Design the floor of a small case that shares air from one hose among five tubes, worn behind the wrist. 20,000 a year.

Datum: the centre of the underside; x forward, y across, z up.
- A lid drops over it, with a cavity 41 mm long and 63 mm wide, bowed at both ends. Its screw bosses come down to z = 3.4 at x = -2.5, y = ±26.
- Two tapping screws, 2.2 x 9.5 mm with heads 4.2 x 1.8 mm, enter from below and may not stand proud.
- An air pipe 8 mm in diameter lies along y at x = 10.5, z = 6.5.
- 5 mm tubes sit on its barbs, to be gripped at x = 17.5, y = ±6.5 and ±19.5, and at x = 10.5, y = 26.5. A 6 mm hose is gripped at x = 3.5 and again at x = -15, both at y = -19.5.
- The lid has matching upper grips that end at z = 6.9.
- A 30 N tug on the hose must not pull it off.

This floor does the gripping, so its shape follows the air lines. It is a 2 mm plate with the lid cavity's outline, less 0.15 mm all round so that it drops in.

Seven ribs rise to z = 6.1, each hollowed for its line: 4.5 mm across for the 5 mm tubes and 5.5 mm for the hose. The 0.8 mm gap to the lid's grips lets the screws pinch the lines before plastic meets plastic. The hose is gripped twice because it takes the tug; the hold at 30 N must be tested.

Two further ribs at y = ±13 cradle the air pipe with 0.15 mm of play, so that it is located and not squeezed.

Round each screw a cup 7.6 mm wide rises to 3.4 mm, where it meets the lid's boss. The head sinks 2 mm into it, onto a 1.4 mm floor.

Ribs, cups and plate come in one injection-moulded ABS part. The rib roots are rounded.

CAD program (FreeCAD, mm):

```python
"""Manifold base."""

import math

import FreeCAD as App
import Part
from FreeCAD import Vector

PIN_DRAFT = 0.6
NOTCH_R = 0.3
TUBE_D, TUBE_BORE = 5, 3
HOSE_BORE = 4
BARB_STEM = 3
CASE_L = 45
CASE_W = 67
CASE_BULGE = 4
CASE_R = 3.5
CASE_TAPER = 3
CASE_WALL = 2
CASE_PLAY = 0.15  # round the base in the lid, and round the gallery in its cradles
PORT_Z, PORT_PITCH, GALLERY_X = 6.5, 13, 10.5
GALLERY_D = 8
PORT_ROOT = 5.5
RIB, RIB_L, RIB_GAP = 1.2, 11, 1
CLAMP_L, CLAMP_GAP, PINCH, GRIP_X = 8, 0.4, 0.25, -15
SCREW_X, SCREW_Y = -2.5, 26
CUP_D, CUP_BORE, CUP_H, CUP_FLOOR = 7.6, 4.8, 3.4, 1.4
CLEAR_D = 2.5
# pitches, angle, bore
PORTS = {"thumb": (1.5, 90, TUBE_BORE), "index": (1.5, 0, TUBE_BORE), "middle": (0.5, 0, TUBE_BORE),
         "ring": (-0.5, 0, TUBE_BORE), "little": (-1.5, 0, TUBE_BORE), "hose": (-1.5, 180, HOSE_BORE)}
GALLERY = App.Placement(Vector(GALLERY_X, 0, PORT_Z), App.Rotation())


def port_place(port):
    """On the gallery's axis, with X toward the barb."""
    pitches, angle, _ = port
    return App.Placement(Vector(0, pitches * PORT_PITCH, 0), App.Rotation(Vector(0, 0, 1), angle))


def case_plan(inset=0, draft=0, z=0):
    """The case seen from above: straight at front and rear, bulging at both ends."""
    x, y = CASE_L / 2 - inset, CASE_W / 2 - inset
    corner = y - CASE_BULGE * (2 * x / CASE_L) ** 2
    corner_r = max(CASE_R - inset, CASE_R / 3)
    end_r = (x ** 2 + (y - corner) ** 2) / (2 * (y - corner))
    # centre of the corner's rounding, and the angle it turns through
    cx = x - corner_r
    rise = math.sqrt((end_r - corner_r) ** 2 - cx ** 2)
    cy = y - end_r + rise
    turn = math.atan2(rise, cx)
    r = corner_r - draft
    mx, my = cx + r * math.cos(turn / 2), cy + r * math.sin(turn / 2)
    ex, ey = cx + r * math.cos(turn), cy + r * math.sin(turn)
    half = [(x - draft, cy), (mx, my), (ex, ey), (0, y - draft),
            (-ex, ey), (-mx, my), (draft - x, cy), (draft - x, -cy)]
    edges = []
    for side in (1, -1):
        p = [Vector(side * u, side * v, z) for u, v in half]
        edges += [Part.Arc(p[0], p[1], p[2]).toShape(),
                  Part.Arc(p[2], p[3], p[4]).toShape(),
                  Part.Arc(p[4], p[5], p[6]).toShape(),
                  Part.LineSegment(p[6], p[7]).toShape()]
    return Part.Wire(edges)


def drafted_slot(length, width, start, end):
    """A slot along Y from start to end in height, narrowing upward."""
    draft = (end - start) * math.tan(math.radians(PIN_DRAFT))
    r, y = width / 2, (length - width) / 2
    profile = Part.makePolygon([Vector(-r, -y, start), Vector(r, -y, start), Vector(r - draft, -y, end),
                                Vector(draft - r, -y, end), Vector(-r, -y, start)])
    middle = Part.Face(profile).extrude(Vector(0, 2 * y, 0))
    tip = Part.makeCone(r, r - draft, end - start, Vector(0, y, start), Vector(0, 0, 1), 180)
    return middle.fuse([tip, tip.rotated(Vector(0, 0, 0), Vector(0, 0, 1), 180)]).removeSplitter()


def cradles(start, end):
    """Two ribs from start to end in height, hollowed for the gallery."""
    draft = (end - start) * math.tan(math.radians(PIN_DRAFT))
    x, y = RIB_L / 2, (RIB + 0.2) / 2
    # a wedge narrows along Y, so it is stood up
    rib = Part.makeWedge(-x, start, -y, draft - y, draft - x,
                         x, end, y, y - draft, x - draft).rotated(Vector(0, 0, 0), Vector(1, 0, 0), 90)
    hollow = Part.makeCylinder(GALLERY_D / 2 + CASE_PLAY, CASE_W, Vector(0, 0, -CASE_W / 2))
    hollow = hollow.rotated(Vector(0, 0, 0), Vector(1, 0, 0), 90).translated(Vector(GALLERY_X, 0, PORT_Z))
    return [rib.translated(Vector(GALLERY_X, side, 0)).cut(hollow) for side in (PORT_PITCH, -PORT_PITCH)]


def jaws(start, end):
    """Ribs from start to end in height, each hollowed a little less than its line is thick."""
    stem = App.Placement(Vector(PORT_ROOT + BARB_STEM / 2, 0, 0), App.Rotation())
    spots = [(GALLERY * port_place(port) * stem, port[2]) for port in PORTS.values()]
    grip = App.Placement(Vector(GRIP_X, 0, PORT_Z), App.Rotation())
    spots += [(grip * port_place(PORTS["hose"]), HOSE_BORE)]
    rib = drafted_slot(CLAMP_L, RIB + 0.2, start - PORT_Z, end - PORT_Z)
    ribs = []
    for at, bore in spots:
        hollow = Part.makeCylinder((bore + TUBE_D - TUBE_BORE) / 2 - PINCH, 2 * RIB, Vector(0, 0, -RIB))
        hollow = hollow.rotated(Vector(0, 0, 0), Vector(0, 1, 0), -90)
        ribs.append(rib.cut(hollow).transformed(at.toMatrix()))
    return ribs


SCREWS = [Vector(SCREW_X, SCREW_Y, 0), Vector(SCREW_X, -SCREW_Y, 0)]


def screw_cups():
    """The room for the screw heads."""
    return [Part.makeCone(CUP_BORE / 2 + 0.05, CUP_BORE / 2, CUP_H - CUP_FLOOR, at) for at in SCREWS]


inset = CASE_WALL + CASE_PLAY
draft = CASE_WALL * math.tan(math.radians(CASE_TAPER))
part = Part.makeLoft([case_plan(inset), case_plan(inset, draft, CASE_WALL)], True, True)
ribs = cradles(CASE_WALL, PORT_Z - RIB_GAP) + jaws(CASE_WALL, PORT_Z - CLAMP_GAP)
bosses = [Part.makeCone(CUP_D / 2, CUP_D / 2 - 0.1, CUP_H, at) for at in SCREWS]
part = part.fuse(ribs + bosses).removeSplitter().Solids[0]

floor = max([f for f in part.Faces
             if abs(f.BoundBox.ZMin - CASE_WALL) < 0.01 and abs(f.BoundBox.ZMax - CASE_WALL) < 0.01],
            key=lambda f: f.Area)
outer = floor.OuterWire
roots = [edge for root in floor.Wires if not root.isSame(outer) for edge in root.Edges]
part = part.makeFillet(2 * NOTCH_R, roots)

holes = [Part.makeCylinder(CLEAR_D / 2, CUP_H, at) for at in SCREWS]
part = part.cut(holes).cut(screw_cups())

result = part
Part.show(result)
```
